When a spraying drone is packed, each rotor arm, a carbon tube 50 mm in diameter, swings in from outboard and must stay beside the frame until a hand pulls it out again. The tube's axis then runs 61.5 mm outboard of the flat outer face of an aluminium beam, which offers two M4 threads, 59 and 74 mm to one side of the tube's axis, measured along that face. The 61.5 mm hold at the part's edge nearer the fold pin; toward the rotors the axis leans away from the beam by about 5°. On a rough track the arm pulls outward with about 110 N (6 kg at half a g, levered about the fold pin); the part sees sun, dust and pesticide, and 120,000 are needed a year.

The arm has to go in and out by hand, so the part is a snap clip with no moving pieces. I mould it in PA6-GF30, which is stiff but lets a jaw flex. The cradle has a radius of 25.4 mm, 0.4 mm more than the tube. The tube's lean takes it 2.5 mm further out at one edge, where the cradle's straight sides leave room for it. The jaw away from the screws is 4 mm thick and ends in a lip 3.1 mm high, once its tip is rounded. That leaves a mouth of about 48 mm, so the jaw gives some 2 mm as the tube passes. Both sides of the mouth flare outward to guide the tube in.

A 4 mm plate lies on the beam. Between plate and cradle, a pocket from each side leaves a 3 mm web, which keeps the walls even for moulding. The clip is 28 mm wide and parts in its middle plane. The screw holes run across the mould's opening, so they are drilled afterwards. The lip alone doesn't hold 110 N. Its jaw is a cantilever about 42 mm long, 28 mm wide and 4 mm thick; with 6,000 MPa for moist PA6-GF30 its stiffness is 3 × 6,000 × 149 / 42³ = 36 N/mm. The tube meets most resistance where it has pressed the jaw down by 1.3 mm and the lip still slopes by 0.29: 36 × 1.3 × 0.29 = 14 N, or about 50 N with a friction of 0.3 on both jaws. So before the drone travels, each arm gets a polyester strap 20 mm wide with a cam buckle, drawn in one loop round the tube and a horn on the clip's flank. The screws sit in the clip's middle plane, so a strap beside the clip can't start from them. The horn is 14 mm wide, 5 mm thick and 24 mm long, and draws with the mould. There is one on each flank, as the same clip serves both sides of the frame; the strap goes on the one toward the rotors, where the tube's lean draws it against the clip.

The strap pulls at some 43°, so the horn bears 110 / cos 43° = 150 N. At most 14 mm out from the flank, that bends it by 2,100 Nmm, or about 25 MPa; moist PA6-GF30 breaks near 100 MPa. The buckle can load the horn more than the track does: in a loop the hand's pull counts up to twice, so 300 N on the strap's end could put 600 N on the horn, and about 100 MPa. So the strap is only drawn snug, with at most 75 N, which keeps the horn at 150 N. The strap's pull along the beam's face, about 100 N, goes into the hinge, which holds the arm in that direction. Before flight the strap comes off whole, so that no loose end can reach a rotor. The strapped arm must be tested at 110 N.

CAD program (CadQuery, mm):

```python
"""Arm holder. The clip into which a folded arm snaps, with horns for the strap that holds it on the road.

X runs outward from the aircraft's middle: the beam's outer face is at 195, the cradle's axis at 256.5.
Y runs from the cradle's axis toward the screws, Z across the clip's width from its middle plane.
"""

import cadquery as cq

BEAM_W = 30
BEAM_X = 180
BEAM_OUT = BEAM_X + BEAM_W / 2
TUBE_D = 50
HOLDER_W = 28
HOLDER_X = 256.5
HOLDER_SCREWS = (59, 74)
HOLDER_CATCH = 3.6
HORN_L = 24  # takes a strap 20 wide


def outline(points, r=0):
    """A polygon with rounded corners; a third number on a point is its own radius."""
    sketch = cq.Sketch().polygon([p[:2] for p in [*points, points[0]]])
    for p in points:
        if radius := p[2] if len(p) > 2 else r:
            corner = cq.selectors.NearestToPointSelector((*p[:2], 0))
            sketch = sketch.vertices(corner).fillet(radius).reset()
    return sketch


def pad(sketch, z0, z1, draft=0):
    """Extrudes a sketch from height z0 to z1; with draft it narrows toward z1."""
    return cq.Workplane("XY", origin=(0, 0, z0)).placeSketch(sketch).extrude(z1 - z0, taper=draft)


r, x = TUBE_D / 2 + 0.4, HOLDER_X
jaw = [(x + 22, -r - 7, 1), (x + 25, -r - 3.5, 1), (x + 15, HOLDER_CATCH - r, 2), (x + 10, -r, 3), (x - r, -r, r - 0.2), (x - r, r, r - 0.2), (x + 10, r, 12), (x + 22, r + 5, 1), (x + 20, r + 9, 1)]
back = [(x + 8, r + 4, 8), (x - 16, r + 5, 8), (BEAM_OUT + 4, 52, 2), (BEAM_OUT + 4, 81, 1), (BEAM_OUT, 81, 1), (BEAM_OUT, 32, 2), (x - 14.5, -r - 4, r + 4),
        (x + 11, -r - 4, 4), (x + 15.5, HOLDER_CATCH - r - 4.4, 1)]
window = [(BEAM_OUT + 4, 48), (BEAM_OUT + 4, 33), (x - r - 2.6, -6, 0.6), (x - r - 3.2, 16, 22), (x - 11, 25.6, 0.8)]
horn = [(BEAM_OUT + 8.7, 43.2), (BEAM_OUT + 21.1, 36.7), (BEAM_OUT + 23.4, 41.1), (BEAM_OUT + 11, 47.6)]

screw_holes = (
    cq.Workplane("YZ", origin=(BEAM_OUT - 1, 0, 0))
    .pushPoints([(y, 0) for y in HOLDER_SCREWS])
    .circle(4.5 / 2)
    .extrude(6)
)

result = (
    pad(outline(jaw + back), 0, HOLDER_W / 2, 0.6)
    .cut(pad(outline(window, 1.5), HOLDER_W / 2, 1.5, 1))
    .union(pad(outline(horn, 1.5), 1, HOLDER_W / 2 + HORN_L, 0.6))  # carries on the wall beside the pocket; the strap loops round it and the tube
    .mirror("XY", union=True)
    .cut(screw_holes)
)
```
